The moving jaw of a rib gripper has a folded 6 mm cover on its back, against rebound and knocks. Its flat back, 170 mm wide and 336 mm long between the bend and the lower end, drums and dents. Give it a stiffener.

Measure from the middle of that flat, with minus toward the jaw's tip. Two 48 mm holes sit at −115, 45 mm to either side of the centreline. A socket goes in through them to tighten the bolts behind, so they must stay open and easy to reach. The jaw's tip has to slip behind steel ribs, where anything that sticks out catches. The stiffener may stand out 40 mm at most.

No working load passes through it. It gets hit, hosed down and caked with concrete. Twelve a year.

A single bar on edge down the centreline stiffens the sheet where it is farthest from the jaw's side plates. It is laser-cut from 12 mm S355 and welded to the cover.

It is 310 mm long on a 336 mm flat, so it ends short of the bend and of the lower edge. It stands out 24 mm, inside the 40 allowed.

The end toward the tip rises slowly, 24 mm over 96. A steel rib that meets it slides up the slope and doesn't catch on a step. The other end is cut at 45°, since nothing slides on from there.

The holes' inner edges are 21 mm from the centreline and the bar's face 6 mm, so 15 mm of sheet stays free beside each hole. On the slope the bar is only 10 mm high there, so it hardly gets in the way of a socket.

The part in build123d (millimetres):

```python
"""Jaw rib."""

import math
from build123d import *

def outline(rounds):
    """A face whose edge runs counter-clockwise round corners (x, y) and circles (x, y, r); a negative r is a hollow."""
    rounds = [(Vector(c[0], c[1]), c[2] if len(c) > 2 else 0) for c in rounds]
    runs = []
    for (a, ra), (b, rb) in zip(rounds, rounds[1:] + rounds[:1]):
        way = (b - a).normalized().rotate(Axis.Z, math.degrees(math.asin((ra - rb) / (b - a).length)))
        out = Vector(way.Y, -way.X)
        runs.append((a + out * ra, b + out * rb, way))
    with BuildSketch() as sketch:
        with BuildLine():
            for (start, end, way), (following, _, _) in zip(runs, runs[1:] + runs[:1]):
                Line(start, end)
                if (following - end).length > 1e-6:
                    TangentArc(end, following, tangent=way)
        make_face()
    return sketch.sketch


JAW_RIB = (310, 24, 12)

length, height, t = JAW_RIB
with BuildPart() as rib:
    extrude(outline([(-length / 2, 0), (length / 2, 0), (length / 2 - height, height), (4 * height - length / 2, height)]), t / 2, both=True)

result = rib.part
```
